People must see a robot's state from across an aisle. A self-adhesive LED bar, 120 x 10 x 4 mm, shines up through a window at the edge of the front deck, and this part is that window. The deck lies in a recess of the shell, and the recess's wall there is an arc of 648 mm radius. Just inside it a flat ledge, 14 mm wide, supports the deck, which is a 3.5 mm plastic sheet. The deck will be notched to suit your outline. The LED bar hangs under the window and must clear the ledge. There are 40 mm free inward from the edge. Switched off, the bar should hardly show. Things slide over the deck now and then. Two per robot, so 3,000 a year.

The window rests on the ledge and is glued there, so its outer edge follows the deck's, at 647.5 mm radius. I make it 30 mm wide: the outer 13.5 lie on the ledge, and the LED bar fits under the rest, its middle 23 mm from the edge. The bar is straight and the ledge curved, so it clears the ledge by 4.5 mm at its middle and 1.7 at its ends. At 160 mm it is 20 mm longer than the bar at each end, which hides the bar's ends.

Smoked acrylic lets the light out and keeps the bar dark when it is off. A 3 mm sheet lies 0.5 mm below the deck's surface, so that sliding things don't catch its edge.

It is a flat outline, so a laser cuts it from sheet without a mould and leaves a clean edge. The corners are rounded to 4 mm, because sharp ones would chip in handling, and the deck's notch, which follows them, would crack from sharp inner corners.

The part in CadQuery (millimetres):

```python
"""Light lens."""

import cadquery as cq

DECK_PLAN = (390, 545, 650, 103)
SEAM = 0.5
SHELL_LIP = 2
LIGHT_R = DECK_PLAN[2] - SHELL_LIP - SEAM
LENS = (160, 30)
LENS_T = 3


def lens_outline(grow=0, beyond=0):
    """A status light's lens, from the middle of its outer edge; grown and run on beyond that edge, it is the deck's notch."""
    return (
        cq.Sketch()
        .push([(0, LIGHT_R)])
        .circle(LIGHT_R + beyond)
        .circle(LIGHT_R - LENS[1] - grow, mode="s")
        .reset()
        .rect(LENS[0] + 2 * grow, 4 * LENS[1], mode="i")
        .reset()
        .vertices()
        .fillet(4)
        .reset()
    )


result = cq.Workplane("XY").placeSketch(lens_outline()).extrude(LENS_T)
```
